The upper body of a seated robot stands on this piece, which joins the waist's turning output to an upright plate. Datum is the centre of the output's face, x forward, z up. The output is 68 mm across, with six M5 threads on a 54 mm circle, the first at 30 degrees from x, and a 4 mm dowel at 60 degrees that stands out 5 mm. A cable tube of 17.97 mm stands out 3 mm in the middle. Round the output, the gear's fixed nose lies 1 mm lower, out to 94 mm diameter. The plate is 15 mm thick and stands along x from -42 to 42, open between -11 and 11 for cables; its lower edge has M6 threads at x = ±19 and ±35. Loads are 120 N·m fore and aft when the robot bows, and 114 N·m sideways when someone pushes its head. Twenty a year.

A round disc on a round output is a lathe job, with the holes drilled afterwards. I take 6061 aluminium, 88 mm in diameter and 8 thick. The diameter comes from the outer M6 screws: their countersinks reach 42 mm from the centre.

Those four screws enter from below. The sideways load is the hard one, because the plate can only pry over half its thickness: 114 N·m / 7.5 mm / 4 = 3.8 kN a screw. The countersinks are 3.6 mm deep, so 4.4 mm of metal remains above them. The heads lie 0.2 mm below the face, and the disc sits flat on the output.

The six M5 screws go in from above, their heads 1.7 mm clear of the plate. So plate and disc are joined first, then bolted down together. The 18 mm bore centres on the cable tube.

CAD program (CadQuery, mm):

```python
"""Waist yoke foot."""

import math
import cadquery as cq

CHAMFER = 0.4  # lead-in of bores and spigots
DOWEL_PLAY = 0.02  # a dowel is pressed into one piece, and slides in the other
CLEARANCE = {5: 5.5, 6: 6.6}  # ISO 273, medium
SUNK_HEAD = 2.24  # ISO 10642: head diameter over thread diameter
SINK_BELOW = 0.2  # a countersunk head lies so far under the face

out_pcd, out_screw, dowel = 54, 5, 4
MODULE_SCREWS = 6
OUT_SCREW_FIRST = 30
OUT_DOWEL = 60
TUBE_HEAD = 18

d, thick = 88, 8  # foot: diameter, thickness
screw, screw_at = 6, (-35, -19, 19, 35)

output_dowel = (
    out_pcd / 2 * math.cos(math.radians(OUT_DOWEL)),
    out_pcd / 2 * math.sin(math.radians(OUT_DOWEL)),
)

foot = (
    cq.Workplane("XY")
    .circle(d / 2)
    .circle(TUBE_HEAD / 2)
    .extrude(thick)
    .faces("<Z").edges().chamfer(CHAMFER)
    .faces(">Z").edges(cq.selectors.RadiusNthSelector(0)).chamfer(1)
    .faces(">Z").edges(cq.selectors.RadiusNthSelector(-1)).chamfer(CHAMFER)
)

foot = (
    foot.faces(">Z").workplane(origin=(0, 0, 0))
    .polarArray(out_pcd / 2, OUT_SCREW_FIRST, 360, MODULE_SCREWS)
    .hole(CLEARANCE[out_screw])
)

foot = (
    foot.faces(">Z").workplane(origin=(0, 0, 0))
    .pushPoints([output_dowel])
    .hole(dowel + DOWEL_PLAY)
)

# the heads of the yoke's screws are sunk in the underside
result = (
    foot.faces("<Z").workplane(origin=(0, 0, 0))
    .pushPoints([(x, 0) for x in screw_at])
    .cskHole(CLEARANCE[screw], SUNK_HEAD * screw + 2 * SINK_BELOW, 90)
)
```
